Design the arm that turns a micro servo's rotation into link travel. The buyer presses it on at home, and may have to pull it off and reset it.

Measure from the case's top face and the shaft's axis. The shaft stands 3.2 mm tall and is 3.95 mm across, with 28 round-crested serrations 0.18 mm deep. A screw of 1.2 x 3 mm with a 3.9 mm flange goes into its end and needs at least 2.2 mm of hold. A boss on the case, 2.8 mm across and 0.7 mm high, stands 4.2 mm from the axis; the arm sweeps over it.

The links need 0.8 mm holes. Turning 45° each way must move the link by at least 7.5 mm, and a finer setting is welcome. Worst torque is 26 mN m. Quantity: 200,000 a year.

Travel comes first: 7.5 mm over 45° each way needs a radius of at least 5.3 mm. The outer hole sits at 6.2 mm and gives 8.8 mm. A second hole at 4.6 mm gives 6.5 mm for finer control.

The hub is 5.3 mm across, so its edge passes the boss with 0.15 mm to spare. The arm sits at the top of the hub and clears the boss by 2.1 mm. The serrated socket is 2.5 mm deep and 0.02 mm tight, a fit that can be pushed on and pulled off by hand. Its floor is 0.6 mm thick, which leaves 2.4 mm of the screw in the shaft.

The outer hole bends the arm most: there the link pulls with 26 / 6.2 = 4.2 N at worst. The arm is 3.4 mm wide and 1.0 mm thick, so it sees about 8 MPa where it leaves the hub. PA6 carries that easily, and its toughness suits a part that gets knocked. It is one moulding, with the serrations formed by a core pin.

CAD program (build123d, mm):

```python
"""Horn. Z runs up the shaft's axis from the hub's underside, which sits 0.7 above the case's top face."""

import math
from build123d import *

LEAD_IN = 0.3
SEAT_FLARE = 0.2
SPLINE_D = 3.95
SPLINE_TEETH = 28
SPLINE_DEPTH = 0.18
HUB_D, HUB_H, HUB_EDGE_R, ARM_EDGE_R = 5.3, 2.9, 0.5, 0.15
ARM_W, ARM_T, HORN_H, LINK_HOLE_D, LINK_HOLES = 3.4, 1.0, 3.1, 0.8, (4.6, 6.2)
HORN_HOLE_D, HORN_HOLE_CHAMFER = 1.6, 0.3
SOCKET_DEPTH, SOCKET_PRESS = 2.5, 0.02  # a light push fit on the spline
ON_BASE = (Align.CENTER, Align.CENTER, Align.MIN)


def level(z):
    return Plane.XY.offset(z)


def polar(r, angle):
    return r * math.cos(math.radians(angle)), r * math.sin(math.radians(angle))


def spline_plan(z, d):
    """The round-crested serration that the shaft and the horn share."""
    step, flank_r = 360 / SPLINE_TEETH, (d - SPLINE_DEPTH) / 2
    with BuildSketch(level(z)) as sketch:
        with BuildLine():
            for k in range(SPLINE_TEETH):
                for at, r in ((k * step, d / 2), ((k + 0.5) * step, d / 2 - SPLINE_DEPTH)):
                    ThreePointArc(polar(flank_r, at - step / 4), polar(r, at), polar(flank_r, at + step / 4))
        make_face()
    return sketch.sketch


def edges_at(part, z):
    return part.edges().filter_by(Plane.XY).filter_by_position(Axis.Z, z - 0.01, z + 0.01)


with BuildPart() as horn:
    Cylinder(HUB_D / 2, HUB_H, align=ON_BASE)
    fillet(edges_at(horn, HUB_H), HUB_EDGE_R)
    with BuildSketch(level(HORN_H - ARM_T)):
        with Locations((LINK_HOLES[-1] / 2, 0)):
            SlotCenterToCenter(LINK_HOLES[-1], ARM_W)
    extrude(amount=ARM_T)
    fillet(edges_at(horn, HORN_H), ARM_EDGE_R)
    extrude(spline_plan(0, SPLINE_D - SOCKET_PRESS), SOCKET_DEPTH, mode=Mode.SUBTRACT)
    Cone(SPLINE_D / 2 + SPLINE_DEPTH, SPLINE_D / 2 - SEAT_FLARE, LEAD_IN, align=ON_BASE, mode=Mode.SUBTRACT)
    with Locations((0, 0, HORN_H)):
        CounterSinkHole(HORN_HOLE_D / 2, HORN_HOLE_D / 2 + HORN_HOLE_CHAMFER, counter_sink_angle=90)
    with Locations(*((r, 0) for r in LINK_HOLES)):
        Hole(LINK_HOLE_D / 2)

result = horn.part
```
